In a small flying toy, a soft lithium pouch cell sits in a bay under the circuit board. Something must fill the space between them, so that the cell neither rattles nor gets crushed.

- Gap: 2.2 mm between the board's flat underside and the top of the pouch.
- Pouch: 13.1 x 15 mm seen from above, with rounded edges. The board has no parts over it.
- Cell: 2.9 g. It may swell by 0.7 mm as it ages, and the bay's floor doesn't give.
- It must hold the cell to the board during assembly, while the bay is still open.
- Drops from 1 m; 5 to 40 °C.
- As light and cheap as possible; 200,000 a year.

A swelling pouch needs something that yields, so this is soft foam, self-adhesive on both faces. The adhesive holds the cell to the board until the bay closes, with no clip or separate glue.

At 3 mm thick it is squeezed to 2.2 mm, or 27%, which keeps it pressing on the cell. If the pouch swells by 0.7 mm, 1.5 mm is left, half the free thickness. A hard spacer of 2.2 mm would pass all of that swelling on to the board and the bay's floor.

In plan it is 12 x 13 mm. That covers most of the pouch, so the pressure is spread, yet it stays 0.55 mm inside the ends and 1 mm inside the sides. The corners have a 1 mm radius. A plain outline of one thickness can be die cut from strip, the cheapest way at this volume.

The part in FreeCAD (millimetres):

```python
"""Cell pad."""

import FreeCAD as App
import Part
from FreeCAD import Vector

PAD_L, PAD_W, PAD_T, PAD_R = 12, 13, 3, 1    # squeezed to 2.2, it covers the pouch and lets it swell; the board has no parts there

pad = Part.makeBox(PAD_L, PAD_W, PAD_T, Vector(-PAD_L / 2, -PAD_W / 2, 0))
upright = [e for e in pad.Edges if e.BoundBox.ZLength > PAD_T / 2]
pad = pad.makeFillet(PAD_R, upright)

result = pad
Part.show(result)
```
